- Carries an ultrasonic wedge, so that it can tilt and follow a pipe.
- Datum: the swivel axis where it meets the fork's back. The steel is 12.5 mm below.
- Swivel pin at the back: pilot 5.98 across and 3 long, collar 11, drawn on by an M4 button screw from the wedge's side.
- A 2.5 x 8 mm stop pin, 8.8 mm beside the axis, stands 3.3 out of the back.
- Wedge: 22 wide, tilting about a cross axis 33 ahead and 3.2 below the datum. Its heel reaches 16 behind that axis.
- The wedge hangs on two M4 screws with plain tips, one from each side.
- A second 2.5 mm pin, 7.5 behind the tilt axis, runs in a slot in the wedge's side, open at the heel, and limits the tilt.
- Spring force up to 14 N.
- Used wet, near weld spatter.
- 240 a year.

Fourteen newtons hardly load this part; threads and pins set its sizes. I mill it from 6061-T6, with the outline cut from the side and the gap from above.

The gap is 23 mm, which leaves the wedge 0.5 each side, and it is open in front, so the wedge slides out forward once its screws are out. The legs are 6 mm thick: one and a half diameters of M4 thread, and a firm seat for the tilt pin. They dip to the low tilt axis and end in a radius of 4.5, which keeps them 4.8 mm off the steel.

The back is also 6 mm thick. The pilot's bore takes 3.7 of that, and the other 2.3 is what the M4 screw clamps. Both stop pins press into holes 0.02 mm under size. Inside corners have a radius of 3 for the cutter, and the back's outer corners are rounded to 5.

The part in build123d (millimetres):

```python
"""Fork. Back at x = 0 on the swivel axis; the legs dip to the gimbal."""

import math
from build123d import *

CLEAR = {2: 2.4, 3: 3.4, 4: 4.5, 5: 5.5}  # clearance holes
LEAD = 0.3  # lead-in chamfer of bores and shaft ends
PIN = 6
STOP_D = 2.5
STOP_R = 8.8
DOWEL_TIGHT = 0.02
SWIVEL_SEAT = 3
WEAR_PROUD = 0.3
FOOT_Z = 12.5
FORK_BACK, FORK_T, FORK_GAP, FORK_H, FORK_TIP_R, FORK_ROUND, FORK_REACH, FORK_STOP = 6, 6, 23, 10, 4.5, (5, 3), 33, 7.5
FORK_SEAT = SWIVEL_SEAT + 0.7  # for the swivel pin's pilot
WEDGE_Z = 9  # the wedge's gimbal above its sole; the heads of its two M4 screws, 11 across, pass 3.8 over the steel
FORK_TIP = (FORK_REACH, WEDGE_Z + WEAR_PROUD - FOOT_Z)
DOWN = (Align.CENTER, Align.CENTER, Align.MAX)
X = Vector(1, 0, 0)
Y = Vector(0, 1, 0)


def facing(at, out):
    return Plane(at, z_dir=out).location


def polar(r, angle):
    return r * math.cos(math.radians(angle)), r * math.sin(math.radians(angle))


def tangent(point, centre, r, side):
    """Where a line from point touches a circle; side 1 is to the left, seen from the point."""
    dx, dy = point[0] - centre[0], point[1] - centre[1]
    u, v = polar(r, math.degrees(math.atan2(dy, dx) - side * math.acos(r / math.hypot(dx, dy))))
    return centre[0] + u, centre[1] + v


def hole(at, out, d, depth, lead=LEAD):
    with Locations(facing(at, out)):
        Cylinder(d / 2, depth, align=DOWN, mode=Mode.SUBTRACT)
        if lead:
            Cone(d / 2, d / 2 + lead, lead, align=DOWN, mode=Mode.SUBTRACT)


h, tip, wide = FORK_H / 2, FORK_TIP, FORK_GAP + 2 * FORK_T
knees = (2 * FORK_BACK, h), (FORK_BACK, -h)
with BuildPart() as fork:
    with BuildSketch(Plane.XZ):
        Polygon((0, h), (0, -h), knees[1], tangent(knees[1], tip, FORK_TIP_R, -1), tip, tangent(knees[0], tip, FORK_TIP_R, 1), knees[0], align=None)
        with Locations(tip):
            Circle(FORK_TIP_R)
    extrude(amount=wide / 2, both=True)
    fillet(fork.faces().sort_by(Axis.X)[0].edges().filter_by(Axis.Z), FORK_ROUND[0])
    with BuildSketch():
        with Locations((FORK_BACK + FORK_REACH, 0)):
            RectangleRounded(2 * FORK_REACH, FORK_GAP, FORK_ROUND[1])
    extrude(amount=2 * FORK_H, both=True, mode=Mode.SUBTRACT)
    hole((0, 0, 0), -X, PIN, FORK_SEAT)
    hole((0, 0, 0), -X, CLEAR[4], FORK_BACK, 0)
    hole((0, STOP_R, 0), -X, STOP_D - DOWEL_TIGHT, FORK_BACK + FORK_ROUND[1], 0)
    hole((tip[0], wide / 2, tip[1]), Y, 4, wide, 0)
    hole((tip[0] - FORK_STOP, wide / 2, tip[1]), Y, STOP_D - DOWEL_TIGHT, FORK_T, 0)

result = fork.part
```
